On a vertical spindle, a nut sets the preload of two taper roller bearings. This ring passes the nut's force to the lower bearing and gives the seal below it a surface to run on.

Distances are downward from the bearing's inner ring.

- Spindle: 40 mm diameter.
- Inner ring: its face reaches from 43 to 58 mm diameter.
- Nut: M40 × 1.5, 58 mm outside, bearing at 27.25 mm.
- Lip seal for a 60 mm shaft: fixed in the housing from 13.25 to 21.25 mm. It is already in place when the ring is pushed up from below.
- Grease is pumped in from the side at 6.25 mm.
- Speed 420 rpm. Fine steel dust may reach the seal from outside.
- One per machine, twelve machines a year.

The ring has two jobs, and they want different diameters. The seal needs 60 mm; the bearing only needs a firm face on its inner ring.

So the lower 17.25 mm is a 60 mm cylinder, which covers the seal's whole width with some to spare above and below. From there a cone narrows to 52 mm, and that end bears on the inner ring. The cone goes first through the seal during assembly and opens the lip gradually; a square 60 mm edge could cut or fold it. It also lies opposite the grease inlet and leaves more room there.

At 420 rpm the lip slides at π × 0.06 × 7 = 1.3 m/s, with dust about. Soft steel would wear to a groove, so I turn the ring from 42CrMo4, induction-harden the running surface to at least 55 HRC, as is usual where dirt reaches a lip from outside, and grind it. If it wears after all, this ring is changed and the spindle stays.

The bore is 40.05 mm, so it slides on by hand and the nut's force reaches the bearing.

The part in CadQuery (millimetres):

```python
"""Preload spacer.

z = 0 is the end on the nut, and z points up; the bearing's inner ring lies at z = length.
LOWER_BEARING_Z (the shoulder above the bearing) and COLLAR_Z (the nut's face) are heights from the machine's deck.
"""

import cadquery as cq

C05 = 0.5

ROLLER_BEARING = (40, 80, 19.75)
LOWER_BEARING_Z = -215
SEAL = (60, 80, 8)
COLLAR_Z = -262

length = LOWER_BEARING_Z - ROLLER_BEARING[2] - COLLAR_Z
spacer = (
    cq.Workplane("XZ")
    .polyline([
        (40.05 / 2, 0),
        (SEAL[0] / 2, 0),
        (SEAL[0] / 2, length - 10),
        (52 / 2, length - 3),
        (52 / 2, length),
        (40.05 / 2, length),
    ])
    .close()
    .revolve(360, (0, 0), (0, 1))
    .faces("<Z").edges("%CIRCLE").chamfer(C05)
    .faces(">Z").edges(cq.selectors.RadiusNthSelector(0)).chamfer(C05)
)

result = spacer
```
